Users drain a bench-top chiller through a removable door in its side, and warm air from the condenser leaves there too. Datum: bench level on the door's centre line, at its outer face; x right, z up, mm.

- Doorway: 234.8 wide, open below, upper edge at z 327.
- Shelf inside: underside z 332.5, top 334, with two slots 21 × 1.6 at x ±80, 12 behind the outer face.
- Cabinet floor: M4 threads at x ±90, z 36.5, in a flange 1 behind the outer face.
- Drain fitting: its 16 mm threaded nipple passes at (32,62). Its flange lies against the inner face, with holes for M4 at (16,67) and (48,67). It comes away with the door and must not turn when its cap is unscrewed.
- No opening may pass a 12 mm finger.
- The door comes off after two screws, with the tank full.
- Visible, exposed to drips. 2,000 a year, no dedicated tool.

Two screws at the foot are allowed, so the top has to hold itself. I fold the upper edge inward and then up, into two tabs 20 mm wide that stand in the shelf's slots. They reach z 335.5 mm. When the door drops 9 mm they pass under the doorway's edge at 327 mm, and the door lifts away.

It is 1 mm DC01 steel, turret-punched, folded and powder coated. A turret suits it, because one square punch makes all 276 vents. Each is 10 mm square, too small for a 12 mm finger, with webs of 3 mm between. Together they open 276 cm² to the air. Vents are left out round the drain, where its flange needs sheet to bear on.

The nipple passes through an upright slot 17 mm wide. Two 4 mm holes, 32 mm apart, take pressed-in studs for the drain's flange. With one on each side of the nipple, the fitting cannot turn with its cap.

The part in build123d (millimetres):

```python
"""Drain door. The origin is the brief's datum, but here y runs up and z outward."""

from math import radians, tan
from build123d import *

LENGTH = 400
WIDTH = 235
BOTTOM = 24
TOP = 516
SKIN, PLATE, SEAM = 1, 1.5, 0.4  # panels; trays; half the gap between two panels
HALF_L, HALF_W = LENGTH / 2, WIDTH / 2
DOOR_W = 234
DOOR_X = -30
DOOR_TOP = 327
DOOR_SCREWS = 180
BASE_Z, SHELF_Z, RAIL_Z = BOTTOM + SKIN, 332.5, 510.5  # undersides of the trays
BAY_Z, SHELF_TOP = BASE_Z + PLATE, SHELF_Z + PLATE
LIP_IN = 12
TAB_W = 20
TAB_TOP = 335.5
DOOR_TABS = 160
APRON_SCREW_Y = 30
APRON_SCREW_Z = 319
END_SCREW_Y, LOW_SCREW_Z, MID_SCREW_Z, HIGH_SCREW_Z = 70, 36.5, 321.5, 487
STUD_X, BASE_STUD_X, SHELF_STUD_Z, GRILLE_SCREW_X, GRILLE_SCREW_Y = 168, 100, 346, 187, 40
VENT, VENT_PITCH, VENT_TOP = 10, 13, 301
SIDE_CROWN = [".#.#########.#.", "###############", ".#############."]
DOOR_VENTS = SIDE_CROWN + ["#" * 15] * 14 + SIDE_CROWN[::-1]
DRAIN_VENTS = DOOR_VENTS[:16] + ["#########..####", ".#######....##.", "########....###", ".#.######..#.#."]
DRAIN_X, DRAIN_Z, DRAIN_SLOT, DOOR_DROP = 2, 62, 17, 9
COVER_W = 244
COVER_WALL = 3
DRAFT = 1
LOBE_X = 124.5
LOBE_Z = 491
LOBE_SCREW_Z = 499.5
LEDGE_Z = TOP + COVER_WALL
NOZZLE_X = -104
NOZZLE_Y = 46
DRAIN_BOLT_X, DRAIN_BOLT_Y = 16, 5  # two studs take the torque of the cap
BEZEL_Z = 430.5
FACE_X = 196.5
FACE_Z = 428.5
FACE_TILT = 7
BOSS_X = 60
STRAP_STUDS = 114
PUMP_Z = 105
PUMP_FOOT = 3
PUMP_HOLES = [(x, y) for x in (29, 69) for y in (-44, 44)]
TIE_HOLE = 4.8
CONDENSER_X, CONDENSER_Z, CONDENSER_W = 158, (BAY_Z + SHELF_Z) / 2, 160
FIN_W = 56
TUBE_PITCH = 30
TUBE_ROWS = 8
PLENUM = 16
SHROUD_X = CONDENSER_X - FIN_W / 2 - PLENUM - SKIN
FAN_FLANGE = 5
FAN_HOLES = 124
DRIER_Y = 80
DRIER_L = 80
CLIP_REACH, CLIP_T = 20, 2  # the drier's P-clip
LANE_Y = 92
LANE_TIES = (-135, -50, 58)
ROWS = [CONDENSER_Z + TUBE_PITCH * ((TUBE_ROWS - 1) / 2 - k) for k in range(TUBE_ROWS)]
X, Y, Z = Vector(1, 0, 0), Vector(0, 1, 0), Vector(0, 0, 1)
FLIP = Rot(180, 0, 0)
LEFT, RIGHT = Plane(-Y * HALF_W, X, -Y).location, Plane(Y * HALF_W, -X, Y).location
FRONT, REAR = Plane(X * HALF_L, Y, X).location, Plane(-X * HALF_L, -Y, -X).location
FACE = FRONT * Pos(0, FACE_Z, FACE_X - HALF_L) * Rot(-FACE_TILT, 0, 0)
PUMP = Pos(NOZZLE_X, -NOZZLE_Y, PUMP_Z)
DRAIN = LEFT * Pos(DRAIN_X, DRAIN_Z)
DRAIN_STUDS = [DRAIN * Pos(k * DRAIN_BOLT_X, DRAIN_BOLT_Y) * FLIP for k in (-1, 1)]
SHELF_EARTHS = [Pos(-170, 15, SHELF_TOP) * FLIP, Pos(-145, 25, SHELF_TOP) * FLIP, *[Pos(140, s * 100, SHELF_Z) for s in (1, -1)]]
PANEL_EARTHS = {"Rear panel-1": REAR * Pos(0, 320) * FLIP, "Left panel-1": LEFT * Pos(122, 405) * FLIP}  # these carry inlet and switch
EARTHS = [*[("Shelf-1", at, PLATE) for at in SHELF_EARTHS], *[(panel, at, SKIN) for panel, at in PANEL_EARTHS.items()]]
HOME = {"Base-1": Pos(0, 0, BASE_Z), "Shelf-1": Pos(0, 0, SHELF_Z), "Rail-1": Pos(0, 0, RAIL_Z),
        "Front rail-1": Pos(0, 0, RAIL_Z), "Cover-1": Pos(0, 0, LEDGE_Z), "Strap-1": FACE * Pos(-BOSS_X, 0), "Strap-2": FACE * Pos(BOSS_X, 0),
        "Left panel-1": LEFT, "Right panel-1": RIGHT, "Rear panel-1": REAR, "Front panel-1": FRONT, "Grille-1": FRONT,
        "Drain door-1": LEFT * Pos(DOOR_X, 0), "Vent door-1": RIGHT * Pos(-DOOR_X, 0),
        "End plate-1": Plane((CONDENSER_X, -CONDENSER_W / 2, CONDENSER_Z), X, -Y).location,
        "End plate-2": Plane((CONDENSER_X, CONDENSER_W / 2, CONDENSER_Z), X, Y).location,
        "Shroud-1": Plane((SHROUD_X, 0, CONDENSER_Z), -Y, -X).location}
FAN_SEAT = HOME["Shroud-1"]
DRIER_CLIP = FAN_SEAT * Pos(DRIER_L / 2 - DRIER_Y, ROWS[-1] - CONDENSER_Z)
SADDLES = {
    **{f"{side} {k}": ("Shelf-1", at) for side, s in (("left", -1), ("right", 1)) for k, at in enumerate(
        [*[Plane((x, s * LANE_Y, SHELF_Z), X, -Z) for x in LANE_TIES], Plane((116, s * 84, SHELF_TOP), X * 2 - Y * s, Z)], 1)},
    "compressor": ("Shelf-1", Plane((15, LANE_Y, SHELF_Z), X, -Z)),  # keeps the loom high over the hot discharge line
    "fan": ("Shelf-1", Plane((88, 48, SHELF_Z), Y, -Z)), "link": ("Shelf-1", Plane((160, 88, SHELF_TOP), Y, Z)),
    "pump 1": ("Shroud-1", Plane((SHROUD_X, -5, 272), Y, -X)), "pump 2": ("Shroud-1", Plane((SHROUD_X, 50, 294), Y + Z * 2, -X)),
    "probe 1": ("Shelf-1", Plane((66, -30, SHELF_Z), X * 3 - Y, -Z)), "probe 2": ("Front rail-1", Plane((140, -25, RAIL_Z), Y, -Z))}
SIDES = [("Left panel-1", "Drain door-1", LEFT, 1), ("Right panel-1", "Vent door-1", RIGHT, -1)]
ENDS, LAP = [("End plate-1", -1), ("End plate-2", 1)], SKIN + PLATE
LOBE_PROUD = COVER_W / 2 - HALF_W - (LOBE_SCREW_Z - 4 - LOBE_Z) * tan(radians(DRAFT))
FRAME_SCREWS = [  # toothed washers lock them, and cut through the paint to earth the panels
    *[(door, "Base-1", wall * Pos(s * DOOR_X + k * DOOR_SCREWS / 2, LOW_SCREW_Z), LAP) for _, door, wall, s in SIDES for k in (-1, 1)],
    *[("Rear panel-1", host, REAR * Pos(k * END_SCREW_Y, z), LAP)
      for host, z in (("Base-1", LOW_SCREW_Z), ("Shelf-1", MID_SCREW_Z), ("Rail-1", HIGH_SCREW_Z)) for k in (-1, 1)],
    *[("Front panel-1", "Shelf-1", FRONT * Pos(k * APRON_SCREW_Y, APRON_SCREW_Z, SKIN / 2 - LIP_IN), LAP) for k in (-1, 1)],  # behind the grille
    ("Drier clip-1", "Shroud-1", DRIER_CLIP * Pos(0, CLIP_REACH, CLIP_T), CLIP_T + SKIN),
    *[(held, end, Pos(CONDENSER_X + x, s * (CONDENSER_W / 2 - 10), z) * way, LAP)
      for held, z, way in (("Base-1", BASE_Z, FLIP), ("Shelf-1", SHELF_TOP, Pos())) for end, s in ENDS for x in (-26, 14)],
    *[("Shroud-1", end, FAN_SEAT * Pos(-s * (CONDENSER_W / 2 + 10), y), 2 * SKIN) for end, s in ENDS for y in (-80, 80)],
    *[("Fan frame-1", "Shroud-1", FAN_SEAT * Pos(x * FAN_HOLES / 2, y * FAN_HOLES / 2, FAN_FLANGE), FAN_FLANGE + SKIN)
      for x in (-1, 1) for y in (-1, 1)],
    *[("Pump-1", "Base-1", PUMP * Pos(x, y, BAY_Z + PUMP_FOOT - PUMP_Z), PUMP_FOOT + PLATE) for x, y in PUMP_HOLES]]
GRILLE_BOLTS = [("Grille-1", "Base-1", Pos(GRILLE_SCREW_X, k * GRILLE_SCREW_Y, BOTTOM) * FLIP, LAP) for k in (-1, 1)]  # for a flat spanner
COVER_SCREWS = [("Cover-1", rail, wall * Pos(s * k * LOBE_X, LOBE_SCREW_Z, LOBE_PROUD), LOBE_PROUD + LAP)
                for _, _, wall, s in SIDES for rail, k in (("Rail-1", -1), ("Front rail-1", 1))]
SCREWS = FRAME_SCREWS + GRILLE_BOLTS + COVER_SCREWS
CLINCHES = [(host, at * Pos(0, 0, -grip) * FLIP) for _, host, at, grip in SCREWS]
STUDS = [
    *[(panel, tray, wall * Pos(s * x, z) * FLIP) for panel, _, wall, s in SIDES
      for tray, x, z in (("Base-1", -STUD_X, LOW_SCREW_Z), ("Base-1", BASE_STUD_X, LOW_SCREW_Z),
                         ("Shelf-1", -STUD_X, SHELF_STUD_Z), ("Shelf-1", STUD_X, SHELF_STUD_Z),
                         ("Rail-1", -STUD_X, LOBE_SCREW_Z), ("Front rail-1", STUD_X, LOBE_SCREW_Z))],
    *[("Front panel-1", strap, FRONT * Pos(x, BEZEL_Z + k * STRAP_STUDS / 2) * FLIP)
      for strap, x in (("Strap-1", -BOSS_X), ("Strap-2", BOSS_X)) for k in (-1, 1)]]


def folded(points, t, radius=None):
    """The section of a bent sheet from its middle line. The inside radius is one thickness unless given."""
    with BuildSketch() as section:
        with BuildLine():
            FilletPolyline(*points, radius=(radius or t) + t / 2)
        trace(line_width=t)
    return section.sketch


def pierce(copy):
    """Cuts the holes for this copy's screws, clinch nuts, studs and tie mounts in the part being built."""
    for d, places in ((4.5, [at for held, _, at, _ in SCREWS if held == copy]), (5.4, [at for host, at in CLINCHES if host == copy]),
                      (4, [at for panel, _, at in STUDS if panel == copy] + [at for host, at, _ in EARTHS if host == copy]),
                      (4.8, [at for _, tray, at in STUDS if tray == copy]),
                      (TIE_HOLE, [at.location for host, at in SADDLES.values() if host == copy])):
        if places:
            holes(d, *[HOME[copy].inverse() * at for at in places])


def holes(d, *places):
    with Locations(*places):
        Cylinder(d / 2, 12, mode=Mode.SUBTRACT)


def windows(size, *places):
    with Locations(*places):
        Box(*size, 6, mode=Mode.SUBTRACT)


def vents(rows):
    windows((VENT, VENT), *[((i - (len(row) - 1) / 2) * VENT_PITCH, VENT_TOP - k * VENT_PITCH)
                            for k, row in enumerate(rows) for i, mark in enumerate(row) if mark == "#"])


def hooked_panel(copy, width, tabs, rows, foot):
    """A vented panel whose top folds in and up, into two tabs."""
    top = DOOR_TOP - SEAM - SKIN / 2
    with BuildPart() as panel:
        with BuildSketch(Plane.YZ):
            add(folded([*foot, (top, -SKIN / 2), (top, -LIP_IN), (SHELF_Z - 0.5, -LIP_IN)], SKIN))
        extrude(amount=width / 2 - SEAM, both=True)
        with Locations(*[(k * tabs / 2, TAB_TOP - 2.5, -LIP_IN) for k in (-1, 1)]):
            Box(TAB_W, 5, SKIN)
        vents(rows)
        pierce(copy)
    return panel.part


with BuildPart() as door:
    add(hooked_panel("Drain door-1", DOOR_W, DOOR_TABS, DRAIN_VENTS, [(BOTTOM, -SKIN / 2)]))
    with BuildSketch(), Locations((DRAIN_X - DOOR_X, DRAIN_Z + DOOR_DROP / 2)):
        SlotCenterToCenter(DOOR_DROP, DRAIN_SLOT, rotation=90)
    extrude(amount=-SKIN, mode=Mode.SUBTRACT)
    holes(4, *[HOME["Drain door-1"].inverse() * at for at in DRAIN_STUDS])  # the drain comes away with the door, its cap shut

result = door.part
```
